The little finger of a prosthetic hand needs a soft, grippy skin for its tip, 200 a year. Take the last moving joint as datum, x toward the tip and z to the back of the finger. The skin goes over a rigid core that curls toward the palm: at x = 9 it is 12.2 mm wide from z = -5.9 to 6.2, at x = 22 it is 10 mm wide from -6.7 to 2.9, and it ends at x = 36.6, 5.6 mm wide from -9.8 to -5.1. Behind it, the finger's sleeve ends in a ball round the joint, 8.1 mm in radius and 16.6 mm wide. The sleeve's thicker body, 17.6 mm wide, starts 0.2 mm behind the joint; on the palm side it is cut back to a line that runs backward from the joint, 38 degrees below the finger's axis. The tip turns 99 degrees toward the palm over that ball, while the spliced eyes of a 1.2 mm cord pass through the crease. It must grip with 67 N, stand sweat and -40 to +70 C, and come off for replacement.

Grip, cold and sweat all point to silicone, pressed in a mould with a core that forms the inside. The inside is 0.15 mm smaller a side than the finger's rigid core, so the cover holds by its stretch and peels off without tools.

The outside follows the same curl as the core, which keeps the wall from thinning over the pad. It is about 2.5 mm thick there, where it has to give round an object, and about 4 mm at the very end. A flat on the back forms the nail.

At the root a thin lip runs round the sleeve's ball with 0.2 mm of gap, so the joint looks closed and still turns. On the palm side the lip is cut away over 50 degrees, from straight below the joint to 40 degrees below the x axis; otherwise it would meet the sleeve as the tip curls. Fully curled, it stops 3 degrees short of the sleeve's body. A notch 5.2 mm wide lets the cord's eyes through.

CAD program (CadQuery, mm):

```python
"""Little finger tip cover."""

import math
import cadquery as cq

MITRE = 40
STRETCH = 0.15
TENDON_NOTCH = 2.6
TIP_CORE = [(9, 6.1, -5.9, 6.2, 2.6), (15, 5.4, -4.8, 5.8, 2.4), (23, 5, -4.3, 5.3, 2.3), (32, 4.2, -4.1, 3.4, 2.3), (39, 2.8, -3.9, 0.8, 2.2)]
LITTLE_HOOK = 7  # how far the curl drops the cover's end toward the palm, in mm
BALL_HALF = 8.3
BALL_R = 8.1
SEAM = 0.2
TIP_COVER = [
    (0, 9.1, -8.9, 8.9, 2.9), (6, 8.3, -7.8, 8.3, 2.7), (14, 7, -6.3, 7.3, 2.4), (19, 6.8, -5.9, 7.5, 2.3), (23, 6.8, -5.7, 8.2, 2.3),
    (28, 6.1, -5.9, 6.1, 2.3), (35, 5.7, -6.5, 4.3, 2.3), (40, 4.6, -6.2, 2.3, 2.2), (42.5, 3, -5, 0.4, 2.1), (43.5, 0.9, -3.3, -1.7, 2),
]
NAIL = [(30.5, 0, 0, 5.1, 2), (41.5, 0, 0, 1.75, 2)]  # from root to edge


def polar(r, degrees):
    return r * math.cos(math.radians(degrees)), r * math.sin(math.radians(degrees))


def section(x, y0, y1, z0, z1, n):
    """A full oval across x."""
    a, b, points = (y1 - y0) / 2, (z1 - z0) / 2, []
    for turn in range(0, 360, 10):
        c, s = polar(1, turn)
        r = (abs(c) ** n + abs(s) ** n) ** (-1 / n)
        points.append(cq.Vector(x, y0 + a + a * r * c, z0 + b + b * r * s))
    up, down = (points[1] - points[-1]) * 0.5, (points[19] - points[17]) * 0.5
    return cq.Wire.assembleEdges([
        cq.Edge.makeSpline(p, tangents=t, parameters=list(range(19)), scale=False)
        for p, t in ((points[:19], [up, down]), (points[18:] + points[:1], [down, up]))
    ])


def even(rows, count):
    """Rows at even steps, on curves through the given ones that never overshoot them."""
    steps = [math.hypot(b[0] - a[0], max(abs(v - u) for u, v in zip(a[1:5], b[1:5]))) for a, b in zip(rows, rows[1:])]
    rates = [[(v - u) / h for u, v in zip(a, b)] for a, b, h in zip(rows, rows[1:], steps)]
    slopes = [rates[0], *([2 * p * q / (p + q) if p * q > 0 else 0 for p, q in zip(a, b)] for a, b in zip(rates, rates[1:])), rates[-1]]
    for i in range(count):
        s, k = i * sum(steps) / (count - 1), 0
        while k < len(steps) - 1 and s > steps[k]:
            s, k = s - steps[k], k + 1
        t, h = s / steps[k], steps[k]
        yield [
            (1 + 2 * t) * (1 - t) ** 2 * a + t * (1 - t) ** 2 * h * p + t * t * (3 - 2 * t) * b + t * t * (t - 1) * h * q
            for a, b, p, q in zip(rows[k], rows[k + 1], slopes[k], slopes[k + 1])
        ]


def centred(rows, wall=0):
    return [(x, wall - half, half - wall, z0 + wall, z1 - wall, n) for x, half, z0, z1, n in rows]


def body(rows, count):
    """A smooth solid through the rows."""
    return cq.Workplane(obj=cq.Solid.makeLoft([section(*row) for row in even(rows, count)]))


def tyre(half, r, n):
    """A full round about y, with plane sides."""
    points = [
        (-r * s / k, half * c / k)
        for c, s in (polar(1, t) for t in range(10, 171, 10)) for k in [(abs(c) ** n + s**n) ** (1 / n)]
    ]
    return (
        cq.Workplane("XY")
        .spline(points)
        .lineTo(0, points[-1][1])
        .lineTo(0, points[0][1])
        .close()
        .revolve(360, (0, 0), (0, 1))
        .rotate((0, 0, 0), (0, 1, 0), -12)
    )


def fan(start, end):
    """Corners of a sector between two directions, larger than a finger."""
    return [(0, 0), *(polar(25, start + (end - start) * k / 3) for k in range(4))]


def hooked(rows, hook):
    """Fingertip rows, curled toward the palm from the core's root on."""
    root, end = TIP_CORE[0][0], TIP_COVER[-1][0]
    return [(x - 0.4 * drop, half, z0 - drop, z1 - drop, n) for x, half, z0, z1, n in rows for drop in [hook * (max(x - root, 0) / (end - root)) ** 1.2]]


def tip_core(hook, less=0):
    return body(centred(hooked(TIP_CORE, hook), less), 8)


def tip_skin(hook):
    (x0, z0), (x1, z1) = ((x, top) for x, _, _, top, _ in hooked(NAIL, hook))
    nail = (
        cq.Workplane("XZ")
        .polyline([(x0 - 1, z0 + 2), (x0, z0), (x1, z1), (x1, z0 + 2)])
        .close()
        .extrude(9, both=True)
    )
    return body(centred(hooked(TIP_COVER, hook)), 28).cut(nail)


def tip_room(hook):
    root, *mouth = TIP_CORE[0]
    notch = (
        cq.Workplane("XY", origin=(0, 0, -12))
        .box(root + 0.5, 2 * TENDON_NOTCH, 12, centered=(False, True, False))
        .edges("|Z")
        .fillet(1)
    )
    return (
        tyre(BALL_HALF + SEAM, BALL_R + SEAM, 2.9)
        .union(body(centred([(-1, *mouth), (root + 0.6, *mouth)], -0.15), 3))
        .union(tip_core(hook, STRETCH))
        .union(cq.Workplane("XZ").polyline(fan(-100, -MITRE)).close().extrude(12, both=True))
        .union(notch)  # clears the tendon in a fist
    )


skin = tip_skin(LITTLE_HOOK)
room = tip_room(LITTLE_HOOK)

result = skin.cut(room)
```
